The left palm of a humanoid's hand houses three small drives and carries two fingers and a thumb.

Datum: the wrist's pitch axis. x points to the back of the hand, y rearward, z up.

- Twist motor: 29 mm across, 42 long, on axis y = −9, shaft face up at z = −56.5. Three M2.5 threads on a 24 mm circle.
- Grip motor: 20 mm across, 33 long, on axis y = 16, output face down at z = −94. Its spool pulls two 1 mm tendons with 240 N in all at rated torque, and with 560 N at peak.
- Thumb servo: 23.5 x 8 x 17 mm, top at z = −84. Its 4 mm shaft stands at (−7, −28.2). On it the thumb's neck, 11 mm wide and 16 high with its middle at z = −68, swings 100° from straight forward toward the lid's side.
- Finger pins: 4 mm, along y at z = −117, fingers centred on y = ±21. Each finger forks round a 15.5 mm gap. Its tendon enters it at x = −5, and the 3 mm elastic cord that opens it at x = 12.
- A lid covers the side beyond x = −13.5.
- The wrist ends at z = −50; the back lies near x = 16.
- Payload 2 kg. Ten a year.

Three drives, two tendon paths and a thumb pivot share one small box. Milling would need many set-ups, and a mould is out of reach for 10 a year, so the palm is sintered in PA12.

It is a shell with 2 mm walls, thinned to 1.45 mm behind the twist motor, and a 5.5 mm roof, which takes the twist motor's screws with their heads sunk. Ribs inside form the cradle of the grip motor, the servo's seat and a bearing for the spool's end. The shaft ways are slots open toward the lid, so the drives go in from that side.

The tendons turn down over two 4 mm steel pins, held in ribs on both sides of the tendon. They leave through seats for ceramic eyelets, because a loaded tendon would saw into nylon.

Each finger hangs on a tongue 15 mm wide with a 4.25 mm bore, in which the pin turns. If one finger takes the whole 560 N of the motor's peak, the bore sees 560 / (4 × 15) = 9.3 MPa, and sintered PA12 bears some 45 MPa.

The bearing of the spool's end does not bear that peak. Its middle lies 11.4 mm below the grip motor's face and the tendon 8.4 mm, so it takes 560 × 8.4 / 11.4 = 413 N on 4 × 2.2 mm, which is 47 MPa. The rib must get a slotted bronze liner, glued in, 11 mm long in x, 6 wide and 2.2 high, and must grow 3 mm thicker toward the front to back it. The nylon then sees 413 / (11 × 2.2) = 17 MPa.

The part in build123d (millimetres):

```python
"""Palm left."""

import math
from build123d import *

CLEAR = {2: 2.4, 2.5: 2.9, 3: 3.4, 4: 4.5, 5: 5.5, 6: 6.6, 8: 8.5}
PILOT_29 = 2.3
ROOT = (32, 52, 50)  # the hand's root: thickness, depth, reach
PALM_DEPTH, PALM_TOP, KNUCKLE_Z = (54, 78), -51, -117
KNUCKLE_RIDGE = (1, 3, 7)  # round the back of the hand: high, and from and to above the knuckles
FINGER_Y = (-21, 21)
FINGER_W = 31
THUMB_AT = (-7, -28.2, -68)
THUMB_NECK = (11, 16)
PALM_SPLIT, PALM_ROOF, PALM_SCREWS = -13.5, 5.5, ((-32.5, -104.7), (30, -86))
TWIST_Y, TWIST_MOTOR, TWIST_SHAFT, TWIST_SCREWS = -9, (29, 42), (9, 16.5, 4), ((0, -12), (12, 0), (0, 12))  # the shaft's diameter, length, and its flat
GRIP_MOTOR = (20, 33)
GRIP_AT = (16, -94)
SPOOL_HUB, SPOOL_DRUM, SPOOL_GAP, SPOOL_JOURNAL = (14, 5.5), (4, 6), 1, 2.2  # across and long, its distance from the motor, and the end that runs in the palm
TENDON_D = 1
TENDON_Y = (-21, 25)
TENDON_WAY = 2.5
CORD_WAY = 4
EYELET = (3, 1.4, 3)
THUMB_SERVO = (23.5, 8, 17)
THUMB_SERVO_Z = -84
KNUCKLE_R = 8
TONGUE_W = 15
FINGER_PIN = 4
FINGER_GAP = 0.4
TENDON_X = -5
CORD_X = 12
TOP, SIDE, FRONT = Plane.XY, Plane.YZ, Plane.XZ  # sketches in (x, y), (y, z) and (x, z)
CUT = Mode.SUBTRACT
CENTRE = ((0, 0),)


def polar(r, angle, x=0, y=0):
    return x + r * math.cos(math.radians(angle)), y + r * math.sin(math.radians(angle))


def outline(*corners):
    """A polygon; a corner (x, y, r) is rounded to r."""
    points, turns = [Vector(c[0], c[1]) for c in corners], []
    for k, (p, corner) in enumerate(zip(points, corners)):
        r = corner[2] if len(corner) > 2 else 0
        a, b = (points[k - 1] - p).normalized(), (points[(k + 1) % len(points)] - p).normalized()
        half = math.radians(a.get_angle(b)) / 2
        turns.append((p + a * (r / math.tan(half)), p + (a + b).normalized() * (r / math.sin(half) - r), p + b * (r / math.tan(half))) if r else (p, None, p))
    edges = []
    for (start, middle, end), following in zip(turns, turns[1:] + turns[:1]):
        edges += [Edge.make_three_point_arc(start, middle, end)] if middle is not None else []
        edges += [Edge.make_line(end, following[0])] if (end - following[0]).length > 1e-6 else []
    return Face(Wire(edges))


def oblong(u0, u1, v0, v1, r=0):
    return outline((u0, v0, r), (u1, v0, r), (u1, v1, r), (u0, v1, r))


def hull(*circles):
    """The outline that a band takes round circles (x, y, r), listed anticlockwise."""
    ways = [math.degrees(math.atan2(b[1] - a[1], b[0] - a[0]) - math.acos((a[2] - b[2]) / math.dist(a[:2], b[:2]))) for a, b in zip(circles, circles[1:] + circles[:1])]
    edges = []
    for k, ((x, y, r), (x1, y1, r1)) in enumerate(zip(circles, circles[1:] + circles[:1])):
        start, sweep = ways[k - 1], (ways[k] - ways[k - 1]) % 360
        edges += [Edge.make_three_point_arc(*(polar(r, start + sweep * f, x, y) for f in (0, 0.5, 1)))] if r else []
        edges.append(Edge.make_line(polar(r, ways[k], x, y), polar(r1, ways[k], x1, y1)))
    return Face(Wire(edges))


def disc(r, x=0, y=0):
    return Face(Wire.make_circle(r, Plane((x, y, 0))))


def level(plane, at):
    """The sketch plane moved to that x, y or z."""
    return plane.offset(-at if plane is FRONT else at)


def prism(plane, sketch, start, end, mode=Mode.ADD):
    way = level(plane, end).origin - level(plane, start).origin
    extrude(level(plane, start) * sketch, way.length, way.normalized(), mode=mode)


def turned(profile, plane=TOP, points=CENTRE, mode=Mode.ADD):
    """A profile of (radius, level) corners, revolved about the plane's normal at each point."""
    sign = -1 if plane is FRONT else 1
    solid = Solid.revolve(Plane.XZ * outline(*dict.fromkeys((c[0], sign * c[1], *c[2:]) for c in profile)), 360, Axis.Z)
    add([solid.moved(plane.location * Pos(u, v)) for u, v in points], mode=mode)


def boss(plane, points, d, start, end, mode=Mode.ADD):
    turned([(0, start), (d / 2, start), (d / 2, end), (0, end)], plane, points, mode)


def holes(plane, points, d, start, end):
    boss(plane, points, d, start, end, CUT)


KNUCKLE_ROOM = KNUCKLE_R + FINGER_GAP
PIN_BONDED, PIN_FREE = FINGER_PIN + 0.1, FINGER_PIN + 0.25
MOTOR_TOP = PALM_TOP - PALM_ROOF
MOTOR_END = MOTOR_TOP - TWIST_MOTOR[1]
SPOOL_END = GRIP_AT[1] - SPOOL_GAP - SPOOL_HUB[1] - SPOOL_DRUM[1]
TENDON_Z = SPOOL_END + (SPOOL_DRUM[1] + SPOOL_JOURNAL) / 2
GUIDE_R = (FINGER_PIN + TENDON_D) / 2
GUIDES = [(y - math.copysign(GUIDE_R, y), TENDON_Z - GUIDE_R) for y in TENDON_Y]  # the steel pins that turn the tendons down
GUIDE_L = 20
EYELET_RISE = KNUCKLE_R - 1
THUMB_CORD = (2, THUMB_AT[2])


def finger_tongue(y, z, wide, tendon_x, aside=0):
    """The end of a link that the next one forks round."""
    holes(FRONT, [(0, z)], 2 * KNUCKLE_ROOM, y - wide / 2, y + wide / 2)
    prism(FRONT, oblong(-KNUCKLE_R - 1, 0, z - 1, z + KNUCKLE_ROOM), y - wide / 2, y + wide / 2, CUT)
    prism(FRONT, disc(KNUCKLE_R, 0, z) + oblong(-KNUCKLE_R, KNUCKLE_R, z, z + KNUCKLE_ROOM + 1), y - TONGUE_W / 2, y + TONGUE_W / 2)
    prism(FRONT, oblong(0, KNUCKLE_ROOM + 1, z + FINGER_GAP, z + KNUCKLE_ROOM + 1), y - TONGUE_W / 2, y + TONGUE_W / 2)
    holes(FRONT, [(0, z)], PIN_FREE, y - wide, y + wide)
    prism(FRONT, oblong(-KNUCKLE_ROOM, tendon_x + 1.7, z - KNUCKLE_R, z + EYELET_RISE), y - 1.7, y + aside + 1.7, CUT)  # groove of the tendon


def eyelet_seat(x, y, z):
    holes(TOP, [(x, y)], EYELET[0] + 0.1, z, z + EYELET[2])


def palm_outline(wall=0, low=KNUCKLE_Z + FINGER_GAP):
    top, bottom = PALM_DEPTH[0] / 2 - wall, PALM_DEPTH[1] / 2 - wall
    return outline((-bottom, low), (bottom, low), (bottom, KNUCKLE_Z + 14), (top, PALM_TOP), (-top, PALM_TOP), (-bottom, KNUCKLE_Z + 14))


def thumb_notch():
    """Where the thumb's neck swings through the palm's corner"""
    (x, y, z), (wide, high) = THUMB_AT, THUMB_NECK
    prism(TOP, hull((x, y, wide / 2 + FINGER_GAP), (x - 20, y + 4.2, wide / 2 + FINGER_GAP), (x - 20, y - 20, 1), (x, y - 20, wide / 2 + FINGER_GAP)), z - high / 2 - 0.3, z + high / 2 + 0.3, CUT)


back, floor, (x, y, z), (long, thick, high) = ROOT[0] / 2, KNUCKLE_Z + KNUCKLE_ROOM + 2.5, THUMB_AT, THUMB_SERVO
screws, motor_y, (proud, *ridge) = [(u, TWIST_Y + v) for u, v in TWIST_SCREWS], TWIST_Y - TWIST_MOTOR[0] / 2 - 0.2, KNUCKLE_RIDGE
with BuildPart() as room:
    prism(SIDE, palm_outline(2, floor) & oblong(-50, 50, floor, MOTOR_TOP), PALM_SPLIT, back - 2)
    prism(SIDE, oblong(TWIST_Y + TWIST_MOTOR[0] / 2 + 2, 50, GRIP_AT[1] + 2, GRIP_AT[1] + 20), 0, back, CUT)  # cradle of the grip motor
    boss(TOP, [(0, GRIP_AT[0])], GRIP_MOTOR[0] + 0.1, GRIP_AT[1], GRIP_AT[1] + GRIP_MOTOR[1] + 0.5)
    holes(SIDE, PALM_SCREWS, 7, PALM_SPLIT, back)
    boss(TOP, [(0, TWIST_Y)], TWIST_MOTOR[0] + 0.1, MOTOR_END - 0.2, MOTOR_TOP)  # the twist motor lies in a trough in the back and one in the lid
    prism(TOP, oblong(-3, 8, GRIP_AT[0] - 5, GRIP_AT[0] + 5), floor, SPOOL_END + SPOOL_JOURNAL, CUT)  # bears the spool's end
    for u, v in GUIDES:  # ribs that bear the guide pins on both sides of the tendon
        for ends in ((PALM_SPLIT, TENDON_X - 2), (0, PALM_SPLIT + GUIDE_L + 1.5)):
            prism(SIDE, oblong(u - 3.3, u + 3.3, floor, v + 3.5), *ends, CUT)
    prism(SIDE, oblong(-50, y + thick / 2, floor, THUMB_SERVO_Z), PALM_SPLIT, back, CUT)  # seat of the thumb's servo
with BuildPart() as palm:
    prism(SIDE, palm_outline(), PALM_SPLIT, back)
    chamfer(palm.faces().sort_by(Axis.X)[-1].edges(), 1.5)
    prism(TOP, oblong(0, back + proud, -PALM_DEPTH[1] / 2 - proud, PALM_DEPTH[1] / 2 + proud, 3), *(KNUCKLE_Z + rise for rise in ridge))
    add(room.part, mode=CUT)
    prism(FRONT, oblong(-back, 0, KNUCKLE_Z, KNUCKLE_Z + KNUCKLE_ROOM), -50, 50, CUT)
    for finger, tendon in zip(FINGER_Y, TENDON_Y):
        finger_tongue(finger, KNUCKLE_Z, FINGER_W + 1, TENDON_X, tendon - finger)
        holes(TOP, [(TENDON_X, tendon)], TENDON_WAY, KNUCKLE_Z + EYELET_RISE, floor)
        eyelet_seat(TENDON_X, tendon, KNUCKLE_Z + EYELET_RISE)
        holes(TOP, [(CORD_X, finger)], CORD_WAY - 0.5, KNUCKLE_Z - KNUCKLE_R, floor)
    holes(SIDE, GUIDES, PIN_BONDED, PALM_SPLIT, PALM_SPLIT + GUIDE_L)
    prism(TOP, oblong(x - 5.5, x + 5.5, y - 5.5, motor_y, 4), THUMB_SERVO_Z + 2, PALM_TOP)  # the notch leaves two lugs of it, for the thumb's shaft
    thumb_notch()
    holes(TOP, [(x, y)], PIN_FREE, THUMB_SERVO_Z + 2, PALM_TOP)
    prism(SIDE, oblong(y - thick / 2 - 0.05, y + thick / 2, THUMB_SERVO_Z - high - 0.05, THUMB_SERVO_Z + 2), PALM_SPLIT, x + long - thick / 2 + 0.05, CUT)
    holes(FRONT, [THUMB_CORD], TENDON_WAY, -50, -26)
    for y_of, d, low, top in ((TWIST_Y, TWIST_SHAFT[0] + 0.6, MOTOR_TOP, PALM_TOP), (GRIP_AT[0], SPOOL_DRUM[0] + 0.2, SPOOL_END - 0.3, SPOOL_END + SPOOL_JOURNAL)):  # both go in from the lid's side
        prism(TOP, hull((-20, y_of, d / 2), (0, y_of, d / 2)), low, top, CUT)
    holes(TOP, screws, CLEAR[2.5], MOTOR_TOP, PALM_TOP)
    holes(TOP, screws, 5, MOTOR_TOP + 3, PALM_TOP)
    holes(SIDE, PALM_SCREWS, PILOT_29, PALM_SPLIT, PALM_SPLIT + 9)
    prism(TOP, oblong(PALM_SPLIT - 2, -6.5, TWIST_Y, 15, 2), MOTOR_TOP, PALM_TOP, CUT)  # cable way

result = palm.part
```
